- The ledge behind a touchscreen in the head of a cart's mast. The screen is fixed to it with foam tape and pressed by fingers all day.
- Datum: centre of the screen.
- Screen panel: 230 x 149 mm, corners R6. A controller box of 140 x 80 mm on its back passes through the ledge.
- In front of the ledge lies a 3 mm steel spacer ring, 242 x 161 mm outside and 231 x 150 mm inside, welded to the head.
- The head is 251 mm wide inside, and its top plate is 83.5 mm above the centre.
- The screen weighs 480 g and leans back 22.5 degrees.
- Indoors, dry. 300 are needed each year.

Finger pressure pushes the panel against the ledge, so the ledge belongs behind it and the tape only has to keep the panel from falling out. A flat ring does that. It is laser-cut from 1.5 mm DC01 and welded to the spacer.

The outside is 242 x 161 mm, the same as the spacer, so the two line up by their edges. That leaves 4.5 mm to each side of the head and 3 mm under its top plate.

The opening is 219 x 138 mm. The ring reaches 6 mm inside the spacer, and 5.5 mm of that lies behind the panel as a seat for tape all the way round. The controller box passes with more than 25 mm to spare on every side, which leaves room for its plug.

The part in CadQuery (millimetres):

```python
"""Screen frame. The ledge on which the panel is taped"""

import cadquery as cq

SKIN = 1.5
SCREEN = (230, 149)
SCREEN_R = 6
SCREEN_PLAY, FRAME_LAP = 0.5, 6


def screen_outline(grow):
    return (
        cq.Sketch()
        .rect(SCREEN[0] + 2 * grow, SCREEN[1] + 2 * grow)
        .vertices()
        .fillet(max(SCREEN_R + grow, 1))
        .reset()
    )


opening = SCREEN_PLAY - FRAME_LAP
t = SKIN

window = cq.Workplane("XY").placeSketch(screen_outline(opening)).extrude(t)

result = (
    cq.Workplane("XY")
    .placeSketch(screen_outline(FRAME_LAP))
    .extrude(t)
    .cut(window)
)
```
